A drone's tail splits at the middle of its level top, so that the halves can be separated. Design the insert that joins them across the seam.

Datum: x = 0 at the seam, positive to the left; y = 0 at the tail's leading edge; z = 0 at mid-thickness.

- The section is symmetric, 170 mm long and 15.7 mm thick at most. At y = 130 it is down to 8.5 mm. Both halves are hollow plastic and can be slotted from the seam.
- The insert stays in the right half for good. The left half slides over it.
- Two M3 x 6 screws come down through the left half at x 9, y 39 and 124. Their heads seat at z 3.2.
- Design the seam for 4.3 N m of bending about the fore-and-aft axis. This is on the safe side: it takes only the vertical part of one sloping panel's air load, 27 N, at 158 mm from its boom; the sideways part relieves the seam.
- Outdoors; 150 a year.

The joint must be thin, stiff and threaded. A flat 6061-T6 plate does all three: cut by laser, then drilled and tapped in a jig for the two M3 screws.

I make it 3 mm thick. At y = 130 that leaves about 2.6 mm of plastic above and below the slot, and the screws, which reach z = -2.8, use the full thread.

It is 97 mm long, from y 33 to 130. It goes 24 mm into the right half, where it is glued, and 15 mm into the left, where the screws hold it.

A window of 27 x 69 mm takes out about 15 g, half the plate. At the seam two bars of 14 mm remain. With 4.3 N m they see 6 x 4,300 / (28 x 3²) = 102 MPa, well under the alloy's yield of about 275 MPa.

The part in build123d (millimetres):

```python
"""Tail joiner. Bonded into the right half of the top. The tail's leading edge lies at y = 744 here, not at 0."""

from build123d import *

TAIL_SCREW_X = 9
TAIL_SCREWS = (783, 868)
TAIL_JOINER_T, TAIL_JOINER_IN, TAIL_JOINER_OUT, TAIL_JOINER_EDGE = 3, 24, 15, 6


def plate(sketch, thick, plane=Plane.XY):
    """A flat piece that lies evenly about that plane."""
    with BuildPart() as flat:
        extrude(plane * sketch, amount=thick / 2, both=True, dir=plane.z_dir)
    return flat.part


def window(at, size, radius=8):
    with Locations(at):
        RectangleRounded(*size, radius, mode=Mode.SUBTRACT)


def tail_joiner_outline():
    front, back = TAIL_SCREWS[0] - TAIL_JOINER_EDGE, TAIL_SCREWS[1] + TAIL_JOINER_EDGE
    with BuildSketch() as joiner:
        with Locations(((TAIL_JOINER_OUT - TAIL_JOINER_IN) / 2, (front + back) / 2)):
            RectangleRounded(TAIL_JOINER_IN + TAIL_JOINER_OUT, back - front, 4)
        window(((TAIL_JOINER_OUT - TAIL_JOINER_IN) / 2, (front + back) / 2), (TAIL_JOINER_IN + TAIL_JOINER_OUT - 12, back - front - 28), 6)
    return joiner.sketch


with BuildPart() as joiner:
    add(plate(tail_joiner_outline(), TAIL_JOINER_T))
    with Locations(*[(TAIL_SCREW_X, y) for y in TAIL_SCREWS]):
        Hole(1.5)  # M3

result = joiner.part
```
